Carbon braces tie the arms of a multi-rotor drone together, and each brace end needs an end piece that joins it to a clamp collar on the arm; at two per brace we need 96 a year. The collar is aluminium, 66 mm in outside diameter, and the brace's axis meets the arm's at 67.5°; the brace is 60 mm outside and 57.4 mm inside, with a glass ply on both faces, and its end is cut parallel to the arm, 1 mm clear of the collar. If one motor on an arm stops, the other's 26 N m, taken 475 mm from the arm's root, loads the brace with about 60 N, and crew will use it as a handhold, say 500 N; all of this outdoors in salt air.

A carbon tube cannot be welded and should not be drilled at its end, so the end piece plugs into it and is bonded there. The other end is welded to the collar, which calls for a weldable alloy: 6061.

I cut it from 57.15 mm (2¼ inch) tube with a 1.5 mm wall. In the 57.4 mm bore that leaves about 0.12 mm all round, a sound gap for epoxy. In salt air, aluminium corrodes where it touches carbon; the glass ply in the bore keeps the two apart, and the brace's cut end, where the carbon lies bare, is to be sealed with epoxy.

One end is sawn square. The other is coped to a 33 mm radius at the brace's angle, so it sits on the collar all round and the weld has no gap to fill. But the brace's end leaves the weld only 1 mm at the collar's crown, on the inboard and outboard sides of the tube, and a bead on this wall stands about 2 mm high: left so, the brace would ride on it by 1 mm. At those two spots I have the bead dressed down to 0.8 mm, over a width of 20 mm, before the brace is bonded on; that leaves 0.2 mm for the epoxy on the brace's end. The weld there is then about half as thick as the wall. With 800 mm between the arms and both ends held, 500 N along the arm at mid-brace bends each end with 50 N m: 14 MPa in the wall and about 26 MPa in the dressed weld, where welded 6061 yields at roughly 100 MPa.

The square end reaches 75 mm from the arm's axis. As the brace's end is slanted, the overlap varies from 26 to 50 mm. Even counting only 26 mm, 500 N along the brace spreads over 4,700 mm², or 0.1 MPa in the adhesive. A crosswise pull at mid-brace is to be tested.

The model, in CadQuery, shows only the end piece, without the brace's glass plies, the epoxy seal on its cut end or the weld; a comment gives the height to which the bead is dressed:

```python
"""Inner stub."""

import math
import cadquery as cq

IN = 25.4

ARMS = 8
DROOP = 2.5
RED_D = 60
COLLAR_WALL = 3
RED_STUB_D = 2.25 * IN
STUB_WALL = 1.5
STUB_L = 75


def sin(degrees):
    return math.sin(math.radians(degrees))


def cos(degrees):
    return math.cos(math.radians(degrees))


SECTOR = 360 / ARMS
BRACE_ANGLE = math.degrees(math.asin(sin(SECTOR / 2) * cos(DROOP)))


def tube(diameter, wall, start, end):
    return (
        cq.Workplane("YZ")
        .workplane(offset=start)
        .circle(diameter / 2)
        .circle(diameter / 2 - wall)
        .extrude(end - start)
    )


def make_brace_stub(diameter, arm_d):
    # Once welded, the bead is dressed down to 0.8 at the collar's crown, inboard and outboard: the brace ends 1 mm off the collar
    collar = (
        cq.Workplane("XY")
        .circle(arm_d / 2 + COLLAR_WALL)
        .extrude(100, both=True)
        .rotate((0, 0, 0), (0, 1, 0), BRACE_ANGLE)
    )
    return tube(diameter, STUB_WALL, -STUB_L, 0).cut(collar)


result = make_brace_stub(RED_STUB_D, RED_D)
```
